Here a motor's leads, coming up a neck, meet the site's conduit. Heights are from the neck's shoulder, places from its axis.

- Neck: shoulder 38 mm across, with a 28 × 2 mm O-ring in its face. Above it, a 26 mm spigot has four flats 22 mm apart. The box must face any of four ways.
- Hold-down: a clip enters the spigot's groove, from 4 mm up. Its two M5 screws press down 16 mm either side of the axis, 1.5 kN each.
- Conduit: 22.2 mm hole, 30 N·m of bending.
- Lid: 88 mm square gasket; M5 screws on a 78 mm square reach 8.8 mm below the rim.
- Contents: lead loops 45 mm high, two M4 earth screws, and a connector with one M2.5 screw and 5.5 mm between its poles.
- Breather: M8, 6 mm thread.
- Hosed with acid and caustic: IP56, unpainted, drained without opening.
- 3,000 a year.

Posts, pads and a watertight floor in one unpainted piece suit investment casting in 304. Walls are 3 mm, with 1.5° of draft inside and out; their strength under 30 N·m is to be tested.

The floor's hole is 22.4 mm across its flats, so the box goes on in four positions and can't turn. A 44 mm seat covers the whole shoulder, so the box tips only at 3,000 N × 19 mm = 57 N·m. Floor and seat together are 4 mm, which leaves the groove open. Cups 1 mm deep catch the screws' tips, so the clip can't slide out.

Pads reach 11 mm above the underside, which keeps the M4 holes blind by 2.3 mm. At the breather the wall grows to 5.6 mm, for four turns of thread. Two pegs between the connector's poles stop it turning on its single screw. The rim, 51.5 mm up, clears the lead loops.

Without a drain, water that gets in would stay until the lid comes off, so the floor has a hole tapped right through, M8 × 1, at x = y = -28 mm. A pad there would dam the last of the water; the bare 3 mm floor gives three turns of thread. The drain's plug seals with an O-ring under the head, and is at most 8 mm long with its head, so that it comes out above the motor's fan cover, where the gap under a head 13 mm across flats narrows to 9 mm.

CAD program (FreeCAD, mm):

```python
"""Conduit box. z = 0 is the floor's underside, 1 mm above the neck's shoulder; the neck's axis is x = y = 0."""

import math

import FreeCAD as App
import Part
from FreeCAD import Vector

NECK_SPIGOT = 26
NECK_FLATS = 22
BREATHER_TAP = (8, 1.25)
BOX_W, BOX_H, BOX_DRAFT, BOX_SCREWS = 88, 50.5, 1.5, 78
BOX_CORNER = (BOX_W - BOX_SCREWS) / 2
CONDUIT_D, CONDUIT_H, BOX_BREATHER = 22.2, 27.5, (27, 17.5)  # the 7/8 inch hole of a 1/2 inch conduit fitting
BOX_WALL, BOX_PLAY, BOX_SEAT_D, BOX_SEAT_H, BOX_PAD_H, LID_TAP = 3, 0.4, 44, 1, 11, (5, 0.8, 11)
EARTH_AT, BOND_AT, EARTH_TAP, STRIP_AT, STRIP_TAP = (-31, -14), (-31, 14), (4, 0.7, 7), (29, 12), (2.5, 0.45, 6.5)
STRIP_W = 16
STRIP_PEG_D = 5
CLIP_SCREWS = 32
CLIP_CUP_D = 6
CLIP_CUP_DEPTH = 1
PAD_D = 10
DRAIN_AT, DRAIN_TAP = (-28, -28), (8, 1)


def tapped(size, pitch, depth):
    """The room of a blind tapped hole below z = 0: thread, run-out and drill point."""
    core, floor = round(size - pitch, 1) / 2, -depth - 1.6 * pitch
    point = core * math.tan(math.radians(20))
    thread = Part.makeCylinder(size / 2, depth, Vector(0, 0, -depth))
    run_out = Part.makeCylinder(core, -depth - floor, Vector(0, 0, floor))
    drill_point = Part.makeCone(0, core, point, Vector(0, 0, floor - point))
    return thread.fuse([run_out, drill_point])


def neck_square(play=0):
    """The neck's spigot has four flats: the box goes on facing any of four ways, and can't turn."""
    flats = NECK_FLATS + play
    spigot = Part.makeCylinder((NECK_SPIGOT + play) / 2, 2 * BOX_WALL, Vector(0, 0, -BOX_WALL))
    return spigot.common(Part.makeBox(flats, flats, 2 * BOX_WALL, Vector(-flats / 2, -flats / 2, -BOX_WALL)))


def box_lean(z):
    """How far the draft has brought the box's walls in at height z."""
    return (BOX_H - z) * math.tan(math.radians(BOX_DRAFT))


def box_wall(x, z):
    """A point on the box's leaning outer wall, on the side of the conduit hole, and the way in from there."""
    lean = math.radians(BOX_DRAFT)
    return Vector(x, box_lean(z) - BOX_W / 2, z), Vector(0, math.cos(lean), math.sin(lean))


def four_ways(points, z):
    """The points of a quarter of an outline, turned to each of the four sides."""
    return [[Vector(c * x - s * y, s * x + c * y, z) for x, y in points]
            for c, s in ((1, 0), (0, 1), (-1, 0), (0, -1))]


def box_outline(z):
    """The outside of the box at height z."""
    side = BOX_W / 2 - box_lean(z)
    centre = BOX_W / 2 - BOX_CORNER
    middle = centre + (side - centre) * math.sqrt(0.5)
    edges = []
    for a, b, c, d in four_ways([(side, -centre), (side, centre), (middle, middle), (centre, side)], z):
        edges += [Part.LineSegment(a, b).toShape(), Part.Arc(b, c, d).toShape()]
    return Part.Wire(edges)


def room_outline(z):
    """The inside of the box at height z."""
    side = BOX_W / 2 - BOX_WALL - box_lean(z)
    radius = BOX_CORNER - 0.5 + box_lean(z)
    centre = BOX_W / 2 - (4 * BOX_CORNER - 1) / 2 + BOX_CORNER - 0.5
    post = centre - radius  # posts for the lid's screws
    middle = centre - radius * math.sqrt(0.5)
    quarter = [(side, -post), (side, post), (centre, post), (middle, middle), (post, centre), (post, side)]
    edges = []
    for a, b, c, d, e, f in four_ways(quarter, z):
        edges += [
            Part.LineSegment(a, b).toShape(),
            Part.LineSegment(b, c).toShape(),
            Part.Arc(c, d, e).toShape(),
            Part.LineSegment(e, f).toShape(),
        ]
    return Part.Wire(edges)


def box_room():
    room = Part.makeLoft([room_outline(BOX_H), room_outline(BOX_WALL)], True, True)
    return room.makeFillet(1, [e for e in room.Edges if e.BoundBox.ZMax < BOX_WALL + 0.01])


def box_casting():
    """The conduit box before its tapped holes."""
    box = Part.makeLoft([box_outline(BOX_H), box_outline(0)], True, True)
    box = box.makeFillet(1.5, [e for e in box.Edges if e.BoundBox.ZMax < 0.01])
    box = box.cut(box_room())

    # thickens the wall for the breather's thread
    corner = Vector(BOX_BREATHER[0] - 9, BOX_WALL + 1.5 - BOX_W / 2 - 2, BOX_WALL)
    box = box.fuse(Part.makeBox(18, 4, BOX_BREATHER[1] + 5, corner)).removeSplitter()

    pads = [Part.makeCylinder(PAD_D / 2, BOX_PAD_H - 1, Vector(x, y, 1)) for x, y in (EARTH_AT, BOND_AT, STRIP_AT)]
    box = box.fuse(pads).removeSplitter()
    pad_feet = [
        e for e in box.Edges
        if isinstance(e.Curve, Part.Circle)
        and abs(e.Curve.Radius - PAD_D / 2) < 0.01
        and abs(e.Curve.Center.z - BOX_WALL) < 0.01
    ]
    box = box.makeFillet(1, pad_feet)

    # stand between the connector's poles, so that it can't turn
    peg_y = (STRIP_W - STRIP_PEG_D + 0.6) / 2
    pegs = [
        Part.makeCylinder(STRIP_PEG_D / 2, BOX_PAD_H + 1.5, Vector(STRIP_AT[0], STRIP_AT[1] + y, 1))
        for y in (-peg_y, peg_y)
    ]
    # sits on the neck's shoulder and its O-ring
    seat = Part.makeCylinder(BOX_SEAT_D / 2, BOX_SEAT_H, Vector(0, 0, -BOX_SEAT_H))
    box = box.fuse(pegs + [seat]).removeSplitter()

    box = box.cut(neck_square(BOX_PLAY))
    for x in (CLIP_SCREWS / 2, -CLIP_SCREWS / 2):
        box = box.cut(Part.makeCylinder(CLIP_CUP_D / 2, CLIP_CUP_DEPTH, Vector(x, 0, BOX_WALL - CLIP_CUP_DEPTH)))
    return box.cut(Part.makeCylinder(CONDUIT_D / 2, 10, Vector(0, -BOX_W / 2, CONDUIT_H), Vector(0, 1, 0)))


box = box_casting()
for place, tap in ((EARTH_AT, EARTH_TAP), (BOND_AT, EARTH_TAP), (STRIP_AT, STRIP_TAP)):
    box = box.cut(tapped(*tap).translated(Vector(*place, BOX_PAD_H)))
for x in (-BOX_SCREWS / 2, BOX_SCREWS / 2):
    for y in (-BOX_SCREWS / 2, BOX_SCREWS / 2):
        box = box.cut(tapped(*LID_TAP).translated(Vector(x, y, BOX_H)))
breather_at, inward = box_wall(*BOX_BREATHER)
box = box.cut(Part.makeCylinder(BREATHER_TAP[0] / 2, 10, breather_at, inward))
# the drain, right through the floor; its plug goes in from below
box = box.cut(Part.makeCylinder(DRAIN_TAP[0] / 2, BOX_WALL + 2, Vector(*DRAIN_AT, -1)))

result = box
Part.show(result)
```
